Datum: x from the machine's centre, y back from the front, z up from the counter; mm.
- Forms the front, floor and rear partition of the mains wiring bay in a tabletop food wrapper, shutting wiring off from film and fingers.
- Side panels: inner faces at x = ±274. M4 screws enter from outside at (y, z) = (15, 126) and (31, 28.5). Another passes at (267, 161) into a loose nut inboard.
- Deck above: underside at z = 150.5 in front and 209.2 at the partition. Its front lip hangs forward of y = 5.8.
- Next floor pan starts at y = 240.5.
- Hatch below: 412 x 182, centred at y = 120, six M4 screws at x = 0, ±190 and y = 37, 203.
- Two feet, M5, at (±235, 80), underside z = 20, up to 100 N each.
- A rocking cover stops against the partition's rear at z = 160 to 165, 12 N a side.
- Wiped with wet cloths. 2,000 a year.

One sheet can be wall, floor and partition, which leaves no seams between them for spills. I fold it as a U from 0.8 mm stainless 430, laser cut and bent on a press brake; 2,000 a year would not pay for dies.

The partition ends at z = 209.2 and props the deck. The front wall ends at 150.3, so it takes load once the deck sags 0.2 mm.

Flanges 16 mm deep turn in along the front wall and floor and lie against the side panels. They stop short of the corners, so the bends do not run into each other. The partition's ears turn rearward instead and are 36 mm deep, because their screw sits at y = 267, behind the partition.

Sheet this thin holds no useful thread, so weld nuts take the side, hatch and foot screws. The ears need only 4.5 mm clearance holes.

The floor opening is 380 x 150 mm with rounded corners. That leaves a 16 mm lap all round for the hatch and its screws.

The model, in FreeCAD:

```python
"""Front pan. Front wall, floor and bulkhead of the electrical bay; the deck bears on the bulkhead's top edge, and on the front wall's once it sags."""

import math

import FreeCAD as App
import Part
from FreeCAD import Vector

WIDTH = 550
T, SIDE_T = 0.8, 1  # folded sheet; side panels
OUTSIDE = WIDTH / 2
INSIDE = OUTSIDE - SIDE_T
BOTTOM, FRONT, FRONT_TOP = 20, 6, 150.3  # the pans' underside, the front wall's face and top
BULKHEAD = 240
FRONT_SCREWS, FLOOR_SCREWS = [(15, 126)], [(31, 28.5), (251, 28.5)]
BULKHEAD_SCREW = (267, 161)
CLEAR_M4 = 4.5
WELD_NUT = {4: (9, 3.5, 6), 5: (10, 4, 7), 6: (11, 5, 8)}
HATCH_Y, HATCH_OPENING, HATCH_LAP = 120, (380, 150), 16  # in the floor, under the wiring
FOOT_X, FOOT_Y = 235, (80, 440)
SHELF_Z = 210

# local x and y of a folded sheet's section
XY = App.Rotation()
XZ = App.Rotation(Vector(1, 0, 0), 90)
YZ = App.Rotation(Vector(1, 1, 1), 120)


def folded(plane, origin, half, left, right):
    """Sheet folded to a U, its web's outer face on the local x axis. Each leg is (x of its outer face, height). Inside radius T."""
    (x0, h0), (x1, h1) = left, right

    def line(xa, ya, xb, yb):
        return Part.LineSegment(Vector(xa, ya, -half), Vector(xb, yb, -half)).toShape()

    def bend(x, r, side):
        """Quarter circle about (x, 2 * T), between the web and the leg on that side."""
        d = r * math.sqrt(0.5)
        return Part.Arc(
            Vector(x + side * r, 2 * T, -half),
            Vector(x + side * d, 2 * T - d, -half),
            Vector(x, 2 * T - r, -half),
        ).toShape()

    wire = Part.Wire([
        line(x0, h0, x0, 2 * T),
        bend(x0 + 2 * T, 2 * T, -1),
        line(x0 + 2 * T, 0, x1 - 2 * T, 0),
        bend(x1 - 2 * T, 2 * T, 1),
        line(x1, 2 * T, x1, h1),
        line(x1, h1, x1 - T, h1),
        line(x1 - T, h1, x1 - T, 2 * T),
        bend(x1 - 2 * T, T, 1),
        line(x1 - 2 * T, T, x0 + 2 * T, T),
        bend(x0 + 2 * T, T, -1),
        line(x0 + T, 2 * T, x0 + T, h0),
        line(x0 + T, h0, x0, h0),
    ])
    sheet = Part.Face(wire).extrude(Vector(0, 0, 2 * half))
    sheet.Placement = App.Placement(Vector(*origin), plane)
    return sheet


def channel(plane, origin, length, height):
    """A stretch of web centred on the origin, with a flange turned in at x = -INSIDE and +INSIDE."""
    return folded(plane, origin, length / 2, (-INSIDE, height), (INSIDE, height))


def cross_holes(points, d):
    return [
        Part.makeCylinder(d / 2, 2 * WIDTH, Vector(-WIDTH, y, z), Vector(1, 0, 0))
        for y, z in points
    ]


pan = folded(
    YZ, (0, 0, BOTTOM), INSIDE - 2 * T,
    (FRONT, FRONT_TOP - BOTTOM), (BULKHEAD, SHELF_Z - T - BOTTOM),
)

# side flanges of the front wall, the floor and the bulkhead
start, end = BOTTOM + 3, FRONT_TOP - 12
pan = pan.fuse(channel(XY, (0, FRONT, (start + end) / 2), end - start, 16))
start, end = FRONT + 17, BULKHEAD - 8
pan = pan.fuse(channel(XZ, (0, (start + end) / 2, BOTTOM), end - start, 16))
start, end = 145, 172
pan = pan.fuse(channel(XY, (0, BULKHEAD - T, (start + end) / 2), end - start, 36))
pan = pan.removeSplitter()

# weld nuts and screws in the flanges
pan = pan.cut(cross_holes([*FRONT_SCREWS, FLOOR_SCREWS[0]], WELD_NUT[4][2]))
pan = pan.cut(cross_holes([BULKHEAD_SCREW], CLEAR_M4))

# weld nuts in the floor, for the hatch and the feet
nut_x, nut_y = HATCH_OPENING[0] / 2, (HATCH_OPENING[1] + HATCH_LAP) / 2
hatch_nuts = [
    Part.makeCylinder(WELD_NUT[4][2] / 2, T, Vector(x, y, BOTTOM))
    for x in (-nut_x, 0, nut_x)
    for y in (HATCH_Y - nut_y, HATCH_Y + nut_y)
]
foot_nuts = [
    Part.makeCylinder(WELD_NUT[5][2] / 2, T, Vector(x, FOOT_Y[0], BOTTOM))
    for x in (-FOOT_X, FOOT_X)
]
hatch = Part.makeBox(
    *HATCH_OPENING, T,
    Vector(-HATCH_OPENING[0] / 2, HATCH_Y - HATCH_OPENING[1] / 2, BOTTOM),
)
upright = [e for e in hatch.Edges if abs(e.Vertexes[0].Z - e.Vertexes[1].Z) > T / 2]
hatch = hatch.makeFillet(8, upright)

result = pan.cut([*hatch_nuts, *foot_nuts, hatch]).removeSplitter()
Part.show(result)
```
